- Pushes twelve 15 mm balls outward to lock a robot's tool. Zero is the end of the piston rod with the lock open; forward is positive.
- Rod: 29.9 mm, M12 thread in its end, screw 25 mm long.
- Balls: centres at +18 mm, in a collar with an 88 mm bore. They lie at 45.2 mm radius when open and at 50.2 mm after 18 mm of stroke; 20 mm is available.
- Behind: a fixed hub, 50 mm across, ends at −6 mm; a fixed plate lies at −13.1 mm.
- In front at full stroke: an 80 mm bore from +33 mm on.
- Push 4.7 kN at 6 bar; from it, the balls need about 15 kN of total radial push.
- If the air fails, the balls must stay out under a 300 kg tool.
- It takes the lock's side load; greased, friction about 0.08.
- 300 a year.

Hard balls press on a small track, so the cam is 16MnCr5: turned and drilled soft, case hardened, ground and nickel plated. One dressed wheel grinds track and skirt together.

From the nose, the track has four parts. A 35° throw moves the balls out quickly. A crest of 84.4 mm diameter, rounded to 5 mm, follows. Behind it a 20° reverse taper catches the balls. Last comes the 13° wedge that clamps: 4.7 / tan 17.6° = 14.8 kN of radial push. Friction of 0.08 holds only 4.6°, so without air the wedge slides back; then the balls settle behind the crest, and their load pushes the cam forward. The last 2 mm of stroke keep 0.46 mm of rise for wear.

The 87.9 mm skirt runs in the collar and takes the side load. The back is hollowed to 74 mm, 9 mm deep, and clears the fixed hub by 3 mm.

A 4 mm vent crosses the web. Without it, suction on the skirt's 54 cm² could pull the cam back with several hundred newtons.

The model, in CadQuery:

```python
"""Cam. z = 0 is its back, 12 mm behind the end of the piston rod; z points forward.

CAM_Z and STANDOFF count from the face of the lock's robot half, 2 mm in front of the rod's end with the lock open.
"""

import math
import cadquery as cq


def tan(degrees):
    return math.tan(math.radians(degrees))


def cos(degrees):
    return math.cos(math.radians(degrees))


def sin(degrees):
    return math.sin(math.radians(degrees))


def along(point, length, slope):
    """The (radius, z) that lies so far on, at a slope from the plane of the faces."""
    return point[0] + length * cos(slope), point[1] + length * sin(slope)


EDGE = 0.5  # broken edges and the mouths of holes
ROOT = 0.5  # radius of inside corners in hardened pieces
STANDOFF = 1
LOCKED = 18  # stroke at which the tool is tight
ROD_D = 30
COLLAR_BORE_D = 88
BALL_D = 15
BALL_Z = 15
BALL_HOLE_D = 15.1
BALL_SHIFT = (BALL_HOLE_D - BALL_D) / 2  # under load a ball lies against the front of its hole
BALL_OUT_R = 50.2  # radius of the balls' centres with the tool tight
CAM_Z, CAM_H, CAM_PLAY = -14, 29, 0.1
CAM_R = (COLLAR_BORE_D - CAM_PLAY) / 2  # the skirt runs in the collar, which takes all side load
THROW_ANGLE, CATCH_ANGLE, WEDGE_ANGLE = 35, 20, 13
CREST_D, CREST_Z, CREST_ROUND, NOTCH_ROUND = 84.4, 19.7, 5, 2
DISH_D, DISH_DEPTH, DISH_ROUND, CAM_ROUND = 66, 7.5, 5, 1.5
CAM_BORE_D = 31
CAM_BORE_DEPTH = 4
CAM_BORE_EDGE = 0.8
M12_CLEAR = 13.5
CAM_HOLLOW_D, CAM_HOLLOW, CAM_SOCKET = 74, 9, 12
VENT_R, VENT_ANGLE, VENT_D = 22, 240, 4  # the room behind the greased skirt breathes through the cam, so that no suction draws it back
CAM_SEAT = CAM_H - DISH_DEPTH - CAM_BORE_DEPTH
BALL_ON_CAM = STANDOFF + BALL_Z - CAM_Z
CREST = along((CREST_D / 2 - CREST_ROUND, CREST_Z), CREST_ROUND / cos((THROW_ANGLE + CATCH_ANGLE) / 2), (THROW_ANGLE - CATCH_ANGLE) / 2)
WEDGE = along((BALL_OUT_R, BALL_ON_CAM + BALL_SHIFT - LOCKED), -BALL_D / 2, WEDGE_ANGLE)  # where a ball bears when locked
CATCH_H = (CREST[0] - WEDGE[0] + (CREST[1] - WEDGE[1]) * tan(WEDGE_ANGLE)) / (tan(CATCH_ANGLE) + tan(WEDGE_ANGLE))
CAM_TRACK = [  # (radius, z, round), from the nose to the skirt
    (CREST[0] - (CAM_H - CREST[1]) * tan(THROW_ANGLE), CAM_H, CAM_ROUND),
    (*CREST, CREST_ROUND),
    (CREST[0] - CATCH_H * tan(CATCH_ANGLE), CREST[1] - CATCH_H, NOTCH_ROUND),
    (CAM_R, WEDGE[1] - (CAM_R - WEDGE[0]) / tan(WEDGE_ANGLE))]


def half_section(*points):
    """Half of a turned section through (radius, z) corners; a third number rounds that corner."""
    outline = cq.Wire.makePolygon([cq.Vector(p[0], p[1], 0) for p in points], close=True)
    section = cq.Sketch().face(outline)
    for r, z, radius in (p for p in points if len(p) == 3):
        section = section.vertices(cq.selectors.NearestToPointSelector((r, z, 0))).fillet(radius).reset()
    return section


floor, socket, hollow, bore = CAM_H - DISH_DEPTH, ROD_D / 2, CAM_HOLLOW_D / 2, CAM_BORE_D / 2
section = half_section(
    *CAM_TRACK, (CAM_R, EDGE), (CAM_R - EDGE, 0),
    (hollow, 0), (hollow, CAM_HOLLOW, CAM_ROUND), (socket + EDGE, CAM_HOLLOW), (socket, CAM_HOLLOW + EDGE), (socket, CAM_SOCKET, ROOT),
    (M12_CLEAR / 2, CAM_SOCKET), (M12_CLEAR / 2, CAM_SEAT), (bore, CAM_SEAT, ROOT), (bore, floor - CAM_BORE_EDGE), (bore + CAM_BORE_EDGE, floor),
    (DISH_D / 2, floor, DISH_ROUND), (DISH_D / 2, CAM_H, CAM_ROUND))

cam = (
    cq.Workplane("XZ")
    .placeSketch(section)
    .revolve(360, (0, 0, 0), (0, 1, 0))
    .copyWorkplane(cq.Workplane("XY", origin=(0, 0, floor)))
    .polarArray(VENT_R, VENT_ANGLE, 360, 1)
    .cskHole(VENT_D, VENT_D + 2 * EDGE, 90)
)

result = cam
```
